- Job: closes one side of a rover's flat body, and lets the supply leads in.
- Datum: middle of the panel's outer face; up is up.
- Two aluminium plates, 40 apart, lie above and below. Each has two 3.8 holes for 3.5 mm screws, 18 behind the outer face and 29 to either side.
- Four leads of 2.8 diameter enter side by side, 5 below the middle. Their two plugs, each 14 wide and 10 high, must pass through together.
- Load: handling only; the leads are clamped elsewhere.
- Room: 140 long between the servo mounts at both ends.
- Dry indoor use, among loose stones.
- Ten a year.

Nothing loads this panel but hands, so it is a printed PETG wall, 130 × 40 mm and 2.4 mm thick. It prints on its outer face, which needs no supports.

The screws lie 18 mm behind the face. Two ribs, 8 mm wide, reach back to them and end in a round of the same width. A 3 mm hole runs through the full height of each, so one hole takes a screw from the lower plate and one from the upper. The ribs also stand between the plates as 40 mm columns, and stiffen the wall.

The slot is 40 × 11 mm, with its middle 5 mm below the panel's. Two plugs side by side need 28 × 10 mm, so the leads can be threaded with their plugs on.

CAD program (build123d, mm):

```python
"""Slotted panel. Side panel, its outer face on x = 0; two ribs take the screws of both plates."""

from build123d import *

PILOT = {2.2: 1.9, 2.9: 2.5, 3.5: 3}  # thread-forming screws in printed plastic
BODY_APOTHEM = 155
BODY_GAP = 40
PANEL_L = 130
PANEL_T = 2.4
PANEL_SCREW_R = 137
PANEL_SCREW_Y = 29
PANEL_RIB = 8
PANEL_SLOT, PANEL_SLOT_Z = (40, 11), -5


def level(z):
    return Plane.XY.offset(z)


reach = BODY_APOTHEM - PANEL_SCREW_R
with BuildPart() as panel:
    with Locations((-PANEL_T / 2, 0, 0)):
        Box(PANEL_T, PANEL_L, BODY_GAP)
    with BuildSketch(level(-BODY_GAP / 2)):
        with Locations((-reach, -PANEL_SCREW_Y), (-reach, PANEL_SCREW_Y)):
            Circle(PANEL_RIB / 2)
            Rectangle(reach, PANEL_RIB, align=(Align.MIN, Align.CENTER))
            Circle(PILOT[3.5] / 2, mode=Mode.SUBTRACT)
    extrude(amount=BODY_GAP)
    with BuildSketch(Plane.YZ):
        with Locations((0, PANEL_SLOT_Z)):
            Rectangle(*PANEL_SLOT)
    extrude(amount=-PANEL_T, mode=Mode.SUBTRACT)

result = panel.part
```
